We need the front end piece of a servo motor, 10,000 a year. It carries the motor on a robot arm and holds the front bearing and shaft seal.

Datum is the mounting face; distances run rearward.
- Arm: 80 mm square face, pilot 70 h7 and 3 high, M5 screws on a 90 circle at 45 degrees. Nothing else may stand proud of the face.
- Seal 32 x 5, flush with the pilot's front.
- Bearing 42 outside, 12 wide, from 4 to 16. A flat plate behind it must clamp its outer ring, with four M3 screws on a 51 circle at 45 degrees. In front of it, from 2.8 to 4, the shaft carries a 20 x 1.2 circlip, which is fitted from the front before the seal.
- Housing: end face at 8, bore 75 H7, M4 threads at (-22, 36), seen from the rear, and its three quarter turns. O-ring 72 x 1.5 between the two.
- Potted windings begin at 19.2.

Loads: 489 N radially at the bearing, 7.1 N m about the axis. About 80 C, IP65.

A stiff, sealed plate with many features on both sides suits an A380 die casting at this volume; only seats, grooves, faces, holes and threads are machined.

The plate is 8 mm thick. In its rear side, pockets between eight ribs, 2.5 mm thick at their crests, keep the sections even for casting, and the ribs tie the 50 mm bearing boss to the rim. Four ribs swell into bosses for the M3 threads.

The boss ends at 15.8, so the bearing stands 0.2 proud and the plate grips the ring, not the boss. A 1.5 mm web parts seal and bearing.

A spigot of 74.96, 7 mm long, centres the flange in the housing. Its groove has a 72.7 root, which squeezes the 1.5 mm O-ring to 1.15.

Open notches 5.4 deep sink the M4 screws: a 4 mm head and a 0.9 mm spring washer end 0.5 below the mounting face. The corners are clipped on a 100 mm circle.

The model, in build123d:

```python
"""Front flange."""

import math
from build123d import *

SIDE = 80
EDGE = 0.4
SLIP = 0.04
FLANGE_T, FLANGE_CORNER_D, FLANGE_DRAFT = 8, 100, 1.5
PILOT_D, PILOT_H, PILOT_RELIEF_L, PILOT_RELIEF_DEPTH = 70, 3, 0.9, 0.15
MOUNT_PCD, MOUNT_HOLE_D, MOUNT_SINK_D = 90, 6, 6.4
TIE_X, TIE_Y = 22, 36
NOTCH_W, NOTCH_DEPTH, CORE_DRAFT = 9.5, 5.4, 3
M4_CLEAR = 4.5
SPIGOT_L, SPIGOT_BORE = 7, 67.5
GROOVE_FROM = 1.5
GROOVE_W = 2
GROOVE_ROOT_D = 72.7
FRONT_BOSS_D, SCREW_BOSS_D, BOSS_DRAFT = 50, 6.5, 2
FLANGE_RIBS, RIB_W, FLANGE_FLOOR_AT = 8, 2.4, 1.5
SEAL_D = 32
SEAL_W = 5
WEB_BORE, WEB_END, ABUTMENT_D = 30, 3.5, 37
FRONT_BEARING, FRONT_BEARING_AT = (20, 27, 42, 12), 4
RETAINER_PCD = 51
RETAINER_NIP = 0.2
RETAINER_THREAD_L, RETAINER_DRILL_L = 6.2, 7.2
SEAT_D = 75
UP = (Align.CENTER, Align.CENTER, Align.MIN)
DOWN = (Align.CENTER, Align.CENTER, Align.MAX)


def tan(degrees):
    return math.tan(math.radians(degrees))


def polar(r, degrees):
    return r * math.cos(math.radians(degrees)), r * math.sin(math.radians(degrees))


def turn(point, degrees):
    c, s = polar(1, degrees)
    return point[0] * c - point[1] * s, point[0] * s + point[1] * c


def ring_of(pcd, count, first=0):
    return [polar(pcd / 2, first + k * 360 / count) for k in range(count)]


TIE_POINTS = [turn((-TIE_X, TIE_Y), 90 * k) for k in range(4)]
MOUNT_POINTS = ring_of(MOUNT_PCD, 4, 45)
RETAINER_POINTS = ring_of(RETAINER_PCD, 4, 45)
SPIGOT_D = SEAT_D - SLIP


def section(points, plane=Plane.XZ):
    with BuildSketch(plane) as sketch:
        with BuildLine():
            Polyline(*points, close=True)
        make_face()
    return sketch.sketch


def spigot_outside(face, way):
    """The spigot that centres an end piece in the housing, from its shoulder to its tip, with the O-ring's groove."""
    r, root = SPIGOT_D / 2, GROOVE_ROOT_D / 2
    steps = [(r, 0), (r, GROOVE_FROM), (root, GROOVE_FROM), (root, GROOVE_FROM + GROOVE_W), (r, GROOVE_FROM + GROOVE_W), (r, SPIGOT_L - 1), (r - EDGE, SPIGOT_L)]
    return [(x, face + way * z) for x, z in steps]


FRONT_SEAT_END = FRONT_BEARING_AT + FRONT_BEARING[3]
FRONT_BOSS_END = FRONT_SEAT_END - RETAINER_NIP
FLANGE_SEAL_BORE = [(SEAL_D / 2 + EDGE / 2, -PILOT_H), (SEAL_D / 2, EDGE - PILOT_H), (SEAL_D / 2, SEAL_W - PILOT_H), (WEB_BORE / 2, SEAL_W - PILOT_H)]
FLANGE_BEARING_BORE = [(FRONT_BEARING[2] / 2 + EDGE, FRONT_BOSS_END), (FRONT_BEARING[2] / 2, FRONT_BOSS_END - 1), (FRONT_BEARING[2] / 2, FRONT_BEARING_AT),
                       (ABUTMENT_D / 2, FRONT_BEARING_AT), (ABUTMENT_D / 2, WEB_END), (WEB_BORE / 2, WEB_END)]
FLANGE_PILOT = [(PILOT_D / 2 - EDGE, -PILOT_H), (PILOT_D / 2, EDGE - PILOT_H), (PILOT_D / 2, -PILOT_RELIEF_L),
                (PILOT_D / 2 - PILOT_RELIEF_DEPTH, -PILOT_RELIEF_L / 2), (PILOT_D / 2 - PILOT_RELIEF_DEPTH, 0)]


def flange_outline():
    with BuildSketch(Plane.XY.offset(FLANGE_T)) as sketch:
        Rectangle(SIDE, SIDE)
        Circle(FLANGE_CORNER_D / 2, mode=Mode.INTERSECT)
    return sketch.sketch


def flange_notches():
    """The floors of the four open notches that sink the tie screws."""
    with BuildSketch(Plane.XY.offset(NOTCH_DEPTH)) as sketch:
        for k in range(4):
            with Locations(turn((-TIE_X, TIE_Y + NOTCH_W / 2), 90 * k)):
                SlotCenterToCenter(NOTCH_W, NOTCH_W - 2 * NOTCH_DEPTH * tan(CORE_DRAFT), rotation=90 * k + 90)
    return sketch.sketch


def flange_recess(stock=0):
    """The cored ring between bearing boss and spigot, as a half section."""
    boss, rim, top = FRONT_BOSS_D / 2, SPIGOT_BORE / 2, FRONT_BOSS_END + stock
    with BuildSketch(Plane.XZ) as sketch:
        Polygon((boss + (FRONT_BOSS_END - FLANGE_T) * tan(BOSS_DRAFT), FLANGE_T), (rim - SPIGOT_L * tan(CORE_DRAFT), FLANGE_T),
                (rim + (top - FLANGE_T - SPIGOT_L) * tan(CORE_DRAFT), top), (boss - stock * tan(BOSS_DRAFT), top), align=None)
        fillet(sketch.vertices().sort_by(Axis.Y)[:2], 0.8)
    return sketch.sketch


def flange_pockets():
    """The mouths of the pockets between the ribs."""
    with BuildSketch(Plane.XY.offset(FLANGE_T + 1)) as sketch:
        Circle(SPIGOT_BORE / 2 - 1.2)
        Circle(FRONT_BOSS_D / 2 + 1.3, mode=Mode.SUBTRACT)
        with PolarLocations(SPIGOT_BORE / 2, FLANGE_RIBS):
            Rectangle(SPIGOT_BORE / 2, RIB_W, mode=Mode.SUBTRACT)
        fillet(sketch.vertices(), 2)
    return sketch.sketch


def retainer_bosses(stock=0):
    """Four of the ribs swell into bosses for the retainer's screws."""
    height = FRONT_BOSS_END - FLANGE_FLOOR_AT
    with BuildPart() as bosses:
        with Locations(*[(*p, FLANGE_FLOOR_AT) for p in RETAINER_POINTS]):
            Cone(SCREW_BOSS_D / 2 + height * tan(BOSS_DRAFT), SCREW_BOSS_D / 2 - stock * tan(BOSS_DRAFT), height + stock, align=UP)
    return bosses.part


with BuildPart() as part:
    extrude(flange_outline(), -FLANGE_T, taper=FLANGE_DRAFT)
    chamfer(part.faces().sort_by(Axis.Z)[0].edges().filter_by(GeomType.LINE, reverse=True), EDGE)
    extrude(flange_notches(), -NOTCH_DEPTH - 1, taper=-CORE_DRAFT, mode=Mode.SUBTRACT)
    revolve(section([(0, -PILOT_H), *FLANGE_PILOT, (0, 0)]), Axis.Z)
    # Spigot, bearing boss, ribs and bores
    revolve(section([(0, FLANGE_T), *spigot_outside(FLANGE_T, 1), (SPIGOT_BORE / 2 - 1, FLANGE_T + SPIGOT_L), (SPIGOT_BORE / 2 - 1, FRONT_BOSS_END), (0, FRONT_BOSS_END)]), Axis.Z)
    revolve(flange_recess(), Axis.Z, mode=Mode.SUBTRACT)
    extrude(flange_pockets(), FLANGE_FLOOR_AT - FLANGE_T - 1, taper=CORE_DRAFT, mode=Mode.SUBTRACT)
    fillet([e for e in part.edges() if abs(e.center().Z - FLANGE_FLOOR_AT) < 0.01], 1)
    revolve(section([(0, -PILOT_H), *FLANGE_SEAL_BORE, *FLANGE_BEARING_BORE[::-1], (0, FRONT_BOSS_END)]), Axis.Z, mode=Mode.SUBTRACT)
    add(retainer_bosses())
    with Locations(*[(*p, FRONT_BOSS_END) for p in RETAINER_POINTS]):
        Cylinder(3 / 2, RETAINER_THREAD_L, align=DOWN, mode=Mode.SUBTRACT)
        Cylinder(2.5 / 2, RETAINER_DRILL_L, align=DOWN, mode=Mode.SUBTRACT)
    with Locations(Plane.XY.reverse()):
        with Locations(*MOUNT_POINTS):
            CounterSinkHole(MOUNT_HOLE_D / 2, MOUNT_SINK_D / 2, counter_sink_angle=90)
    with Locations(*TIE_POINTS):
        Hole(M4_CLEAR / 2)

result = part.part
```
